Each air receiver carries a permanent label with its maker, serial number, volume, pressure, temperature range and test record. The data differ from tank to tank and are known only after the pressure test.

- The label lies on a painted steel carrier with a flat face 104 mm wide and 66 mm high.
- Two 3.2 mm blind rivets with 6.4 mm heads hold it. They sit 42 mm to each side of the face's centre, at mid-height.
- It must stay readable for the tank's life in a damp workshop, and survive wiping with oily rags.
- People reach past it, so it must not scratch.
- 3,000 a year, each marked singly.

Printed foil would suffer from oil and wiping, so the label is metal. Aluminium 5052-H32 resists damp, and a 10 µm anodised layer gives a hard surface for the marking. At 1 mm it is stiff enough to lie flat between two rivets.

It measures 100 x 60 mm, which uses nearly all of the carrier's flat face and leaves a small border. Between the rivet heads there is about 78 mm for text.

The holes are 3.3 mm, a close fit on the rivets, and 84 mm apart. Their centres are 8 mm from the ends, more than two hole diameters, so setting the rivets does not bulge the edge.

Laser cutting needs no tool for this simple outline. The corners have a 4 mm radius and the edges are deburred, so that nothing scratches a passing hand.

CAD program (CadQuery, mm):

```python
"""Rating plate."""

import cadquery as cq

PLATE_WIDTH = 100
PLATE_HEIGHT = 60
PLATE_T = 1
PLATE_CORNER_R = 4
RIVET_PITCH = 84
PLATE_HOLE = 3.3

result = (
    cq.Workplane("XY")
    .box(PLATE_WIDTH, PLATE_HEIGHT, PLATE_T, centered=(True, True, False))
    .edges("|Z")
    .fillet(PLATE_CORNER_R)
    .faces(">Z")
    .workplane(origin=(0, 0, PLATE_T))
    .pushPoints([(-RIVET_PITCH / 2, 0), (RIVET_PITCH / 2, 0)])
    .hole(PLATE_HOLE)
)
```
